- Stiffens an upright steel plate that carries an air cylinder beside it.
- Datum: the machine's swivel axis (x = y = 0) and the joint below the swivel (z = 0).
- The plate is 8 mm thick. Its face is at y = 4, and it stands from z 58 to 183, or to 312 beyond x = −281.
- It is welded to the back of a thick cross plate at x = −84, which offers a face out to y = 53.
- The cylinder is held at x = −340, y = 61. It pushes along x with up to 1,870 N, some thousands of times a day.
- Free height beside the plate: z 162 to 179, between an air filter and the cylinder's lower lug.
- 200 a year.

The cylinder pushes 61 mm beside the plate, so it bends the plate with 1,870 × 0.061 = 114 N m. Alone, 8 mm of steel would see 86 N/mm² and give about 3 mm over the 256 mm to the cross plate, at every stroke. A rib on the cylinder's side cures that.

It lies flat, 46 mm wide and 8 mm thick, from z 168 to 176, within the free height. Together with the plate it forms a T of about 266,000 mm⁴, fifty times the plate alone. The stress falls to 18 N/mm² and the movement to under 0.1 mm.

It starts at the cross plate and runs 10 mm past the cylinder's mount, to x = −350. The far corner is cut off at 45° over 38 mm, which leaves an 8 mm end. S235 is enough; the rib is laser cut and welded to both plates.

The part in OpenSCAD (millimetres):

```openscad
// Bracket rib.

$fn = 96;

HOUSING_FLAT = -64;
YOKE_T = 20;
BRACKET_T = 8;
STIFFENER_W = 46;
STIFFENER_Z = 168;
STIFFENER_END = -350;
YOKE_BACK = HOUSING_FLAT - YOKE_T;
STIFFENER_Y = [BRACKET_T / 2, BRACKET_T / 2 + STIFFENER_W];
CHAMFER = STIFFENER_W - BRACKET_T;

module rib() {
    translate([0, 0, STIFFENER_Z])
        linear_extrude(height = BRACKET_T)
            polygon([
                [STIFFENER_END, STIFFENER_Y[0]],
                [YOKE_BACK, STIFFENER_Y[0]],
                [YOKE_BACK, STIFFENER_Y[1]],
                [STIFFENER_END + CHAMFER, STIFFENER_Y[1]],
                [STIFFENER_END, STIFFENER_Y[1] - CHAMFER]
            ]);
}

rib();
```
